An energy chain brings a cable and a hose to the top of a lifting arm. Its moving end needs a support on the arm's flat top plate.
- Top plate: M5 threads 20 mm either side of centre, 91 mm out from the arm's axis. The plate ends at 100 mm.
- Chain end: 52 mm wide, 16 mm thick, upright. Its outer face stands 75.5 mm from the axis. Two M4 screws, 36 mm apart, sit 38 mm above the plate.
- The lines leave the chain downward and turn toward the axis, so that side must stay open.
- Chain and lines weigh 1 kg and stand up to 1.1 m above the support. The arm is accelerated sideways at 3 m/s².
- Fixed parts begin 115 mm from the axis.
- Dry hall; 200 a year.

The lines need the inner side, so the upright goes behind the chain and its foot points outward. That makes a plain angle, laser-cut from 3 mm S235 sheet, bent once and powder-coated.

The upright is 68 mm wide, 8 mm beyond the chain end on each side, and 62 mm high, so it backs the chain end well above its screws. The foot is 24.5 mm long and ends flush with the top plate's edge, 100 mm from the axis and clear of the fixed parts. Its two 5.5 mm holes lie 15.5 mm from the upright's face, which keeps the screw heads out of the bend.

The load is small. If this bracket alone held the whole standing chain, 3 N at 0.55 m would give 1.65 N m. Across the foot's holes, 57 mm of sheet is left: 1,650 / (57 × 3² / 6) = 19 MPa.

The model, in CadQuery:

```python
"""Chain bracket. z = 0 is the top plate's upper face; y = 0 is the chain end's outer face, 75.5 mm from the arm's axis, with +y outward."""

import cadquery as cq

CLEAR = {4: 4.5, 5: 5.5, 6: 6.6, 8: 9, 10: 11}
FLANGE_T = 14
RAM_L = 1835
NECK_H = 17
RAM_Z = FLANGE_T + NECK_H
CAP_Y = 200
CAP_T = 12
CAP_Z = RAM_Z + RAM_L
CAP_TOP = CAP_Z + CAP_T
PAD_W = 18
PAD_Y = (CAP_Y - PAD_W) / 2
LINK_H = 16
CHAIN_MOVING = (67.5, 1961)
END_SCREW = 45
END_SCREWS = 36
SHEET = 3
BRACKET_W, BRACKET_H = 68, 62
BRACKET_Y = CHAIN_MOVING[0] + LINK_H / 2
BRACKET_FOOT, BRACKET_SCREWS = CAP_Y / 2 - BRACKET_Y, 40

BRACKET_HOLES = [(s * BRACKET_SCREWS / 2, PAD_Y) for s in (-1, 1)]


def angle_section(height, foot):
    """An upright on y = 0 with its foot toward +y, bent with an inside radius of one thickness."""
    return (
        cq.Workplane("YZ")
        .moveTo(0, height)
        .lineTo(0, 2 * SHEET)
        .tangentArcPoint((2 * SHEET, 0), relative=False)
        .lineTo(foot, 0)
        .lineTo(foot, SHEET)
        .lineTo(2 * SHEET, SHEET)
        .tangentArcPoint((SHEET, 2 * SHEET), relative=False)
        .lineTo(SHEET, height)
        .close()
    )


BRACKET_END_HOLES = [(s * END_SCREWS / 2, CHAIN_MOVING[1] - END_SCREW - CAP_TOP) for s in (-1, 1)]

foot_holes = (
    cq.Workplane("XY")
    .pushPoints([(x, y - BRACKET_Y) for x, y in BRACKET_HOLES])
    .circle(CLEAR[5] / 2)
    .extrude(SHEET)
)
end_holes = (
    cq.Workplane("XZ")
    .pushPoints(BRACKET_END_HOLES)
    .circle(CLEAR[4] / 2)
    .extrude(-SHEET)
)

bracket = (
    angle_section(BRACKET_H, BRACKET_FOOT)
    .extrude(BRACKET_W / 2, both=True)
    .cut(foot_holes)
    .cut(end_holes)
)

result = bracket
```
